A two-bladed rotor hub rocks up to ±6° on this pin once a turn, at 1,150 rpm, and the pin also passes the whole drive torque from mast to hub: 210 N m at peak, with 1.5 kN of lift. It crosses the mast through a 12 mm hole between flats 26 mm apart. On each side the hub turns on a dry-running plain bush of 12 mm bore, lying from 13 to 28 mm from the mast's axis. An M8 threaded hole runs down the mast's centre to the pin. The pin must not turn in the mast or creep out, and it has to come out for service. Output is 60 a year.

Torque is the main load. The bushes' middles are 41 mm apart, so 210 N m put 5.1 kN on each. That acts 7.6 mm outside the mast's flat and bends the 12 mm pin with 39 N m, or about 230 MPa. This calls for a tough core, and the bushes want a hard, smooth surface. I turn the pin from 16MnCr5, then case-harden the journal and grind it to 11.98 mm.

A 17 mm head stops one end. The other has an M8 stud for a washer and lock nut. The journal is 56.6 mm long, so head and washer leave the hub free to rock.

In the middle I turn a waist, 10.4 mm across and 8.4 mm wide. A set screw down the mast's thread stands in it and holds the pin both ways. The waist costs little strength there, because the bending from the torque changes sign at the mast's centre.

CAD program (CadQuery, mm):

```python
"""Teeter pin."""

import cadquery as cq

TEETER_PIN = 12
HUB_CHEEK = 28

PIN_WAIST = (10.4, 4.2)
PIN_GRIP = HUB_CHEEK + 0.3
PIN_STUD = 13
PIN_RADIUS = (TEETER_PIN - 0.02) / 2

# Half section as (radius, z), with the chamfers drawn in
TEETER_JOURNAL = [
    (0, -PIN_GRIP - PIN_STUD),
    (4 - 0.8, -PIN_GRIP - PIN_STUD),
    (4, -PIN_GRIP - PIN_STUD + 0.8),
    (4, -PIN_GRIP - 2 - 0.8),
    (4 - 0.8, -PIN_GRIP - 2),
    (3.1, -PIN_GRIP - 2),
    (3.1, -PIN_GRIP),
    (PIN_RADIUS - 0.4, -PIN_GRIP),
    (PIN_RADIUS, -PIN_GRIP + 0.4),
    (PIN_RADIUS, -PIN_WAIST[1]),
    (PIN_WAIST[0] / 2, -PIN_WAIST[1]),
    (PIN_WAIST[0] / 2, PIN_WAIST[1]),
    (PIN_RADIUS, PIN_WAIST[1]),
    (PIN_RADIUS, PIN_GRIP),
    (8.5, PIN_GRIP),
    (8.5, PIN_GRIP + 4 - 1),
    (8.5 - 1, PIN_GRIP + 4),
    (0, PIN_GRIP + 4),
]

result = (
    cq.Workplane("XZ")
    .polyline(TEETER_JOURNAL)
    .close()
    .revolve(360, (0, 0, 0), (0, 1, 0))
)
```
